The post carries a rover's turning camera head. Heights are from its lower end.
- A foot below and a cap above each enter it with a square spigot, 50.8 mm wide and 22 mm long. The faces they rest against are 320 mm apart.
- Both spigots have M3 threads in the left and right flanks, 18 mm to each side of the middle and 11 mm from the post's ends.
- The head's motor hangs inside; its plug reaches down to 267 mm.
- Four cables, up to 4 mm thick, come up inside and leave on the right flank below that plug. USB plugs must pass.
- The roof's opening round the post is 61 mm square.
- The head weighs about 1.2 kg, some 400 mm above the foot, on slopes up to 25°.
- One a year, used outdoors in dry weather.

Square spigots and a motor inside call for a square tube. One of 55 × 55 × 2 mm is 51 mm inside, which leaves 0.1 mm on each side of the spigots and 3 mm to the roof. The 0.1 mm is nominal: an extruded tube can be off by several tenths, and the spigots might then not enter. So measure the tube inside at both ends first, and mill each spigot 0.2 mm smaller than its end.

Strength is no issue. On a 25° slope the head pulls sideways with 1.2 × 9.81 × sin 25° = 5 N, or 2 N m at the foot. The section modulus is about 7,200 mm³, so the stress is 0.3 MPa. Aluminium 6061-T6 keeps the post at about 0.37 kg.

The cables leave through a Ø20 hole at 235 mm. Its upper edge lies 22 mm below the motor's plug, so they can bend out freely. The size passes a USB plug and takes a grommet afterwards.

Eight Ø3.4 holes match the spigots' threads. The tube is sawn to 320 mm and drilled in a jig.

The part in FreeCAD (millimetres):

```python
"""Mast post."""

import FreeCAD as App
import Part
from FreeCAD import Vector

CLEAR = {2: 2.4, 3: 3.4, 4: 4.5, 5: 5.5, 6: 6.6, 8: 9}
POST_HOLE = 20
POST_W = 55
POST_WALL = 2
POST_L = 320
POST_SCREW = (18, 11)
POST_GROMMET_Z = 235
SIGNS = (-1, 1)


def hole(d, depth, point, way):
    """A drill of this depth into a face at the point; way looks out of the face."""
    return Part.makeCylinder(d / 2, depth, point, way * -1)


def post_screws(z):
    """Screws on both flanks of the post, at this height."""
    return [
        hole(CLEAR[3], POST_WALL, Vector(i * POST_SCREW[0], j * POST_W / 2, z), Vector(0, j, 0))
        for j in SIGNS
        for i in SIGNS
    ]


inner = POST_W - 2 * POST_WALL
post = Part.makeBox(POST_W, POST_W, POST_L, Vector(-POST_W / 2, -POST_W / 2, 0))
post = post.cut(Part.makeBox(inner, inner, POST_L, Vector(-inner / 2, -inner / 2, 0)))

holes = post_screws(POST_SCREW[1]) + post_screws(POST_L - POST_SCREW[1])
holes.append(hole(POST_HOLE, POST_WALL, Vector(0, POST_W / 2, POST_GROMMET_Z), Vector(0, 1, 0)))
post = post.cut(holes)

result = post.removeSplitter()
Part.show(result)
```
